- Holds one end of a chest's drop handle and bolts it through the wall. Four per chest, 480 a year.
- Datum: the outer face of the handle's backplate, on the bolt axis.
- Handle end: a straight 10 mm round journal, parallel to the wall, 10 mm above datum. It turns through 90°.
- Below datum: 4 mm of plate with a 9 mm hole, 7 mm of pine, a 2 mm washer and an M8 locknut 9.2 mm high. The inside surface of the wall is 24 mm below datum, and linen lies against it.
- Load when two people lift: 290 N from the journal, along the wall, with 300 N pulling the bolt outward.
- It is in sight and is touched by hands.

One turned piece of mild steel serves as bearing, head and bolt. The head is 18 mm across and 22 mm high. An 11 mm cross hole, 10 mm up, gives the journal 1 mm of play and leaves 3.5 mm of steel on either side.

The M8 shank is 24 mm long: the stack takes 22.2 mm, and the end finishes level with the inside of the wall. The last 16 mm are threaded, so the plain part passes through the plate.

The journal's load bends the shank by 290 N × 10 mm. Over 50 mm³ that is 58 MPa, even without help from the broad seat on the plate.

The crown has a 6 mm radius for the hand, which starts just above the cross hole. Shank and thread are turned first, the crown in a second chucking, and the cross hole is drilled last. The piece is blackened.

Left as drilled, both mouths of the cross hole would have steel edges of about 52° at the sides, where fingers can meet them. They are deburred and rounded by 0.4 mm after drilling, before the piece is blackened. The crown starts 0.5 mm above the hole, so the rounding ends just short of it.

CAD program (FreeCAD, mm):

```python
"""Pommel."""

import FreeCAD as App
import Part
from FreeCAD import Vector

POMMEL_D = 18
POMMEL_H = 22
SHANK_D = 8
SHANK_L = 24
BAIL_OUT = 10
JOURNAL_HOLE = 11
POMMEL_R = 6
MOUTH_R = 0.4  # ends just below the crown

pommel = Part.makeCylinder(POMMEL_D / 2, POMMEL_H)
top_edges = [e for e in pommel.Edges if e.CenterOfMass.z > POMMEL_H - 0.01]
pommel = pommel.makeFillet(POMMEL_R, top_edges)

shank = Part.makeCylinder(SHANK_D / 2, SHANK_L, Vector(0, 0, -SHANK_L))
end_edges = [e for e in shank.Edges if e.CenterOfMass.z < -SHANK_L + 0.01]
shank = shank.makeChamfer(1, end_edges)

journal = Part.makeCylinder(JOURNAL_HOLE / 2, 2 * POMMEL_D)
journal.Placement = App.Placement(
    Vector(-POMMEL_D, 0, BAIL_OUT), App.Rotation(Vector(1, 1, 1), 120)
)

# The head is turned so that its seam misses the hole, whose mouths are the only spline edges
body = (
    pommel.rotated(Vector(0, 0, 0), Vector(0, 0, 1), 90)
    .fuse(shank)
    .cut(journal)
    .removeSplitter()
)
mouths = [e for e in body.Edges if isinstance(e.Curve, Part.BSplineCurve)]
result = body.makeFillet(MOUTH_R, mouths)

Part.show(result)
```
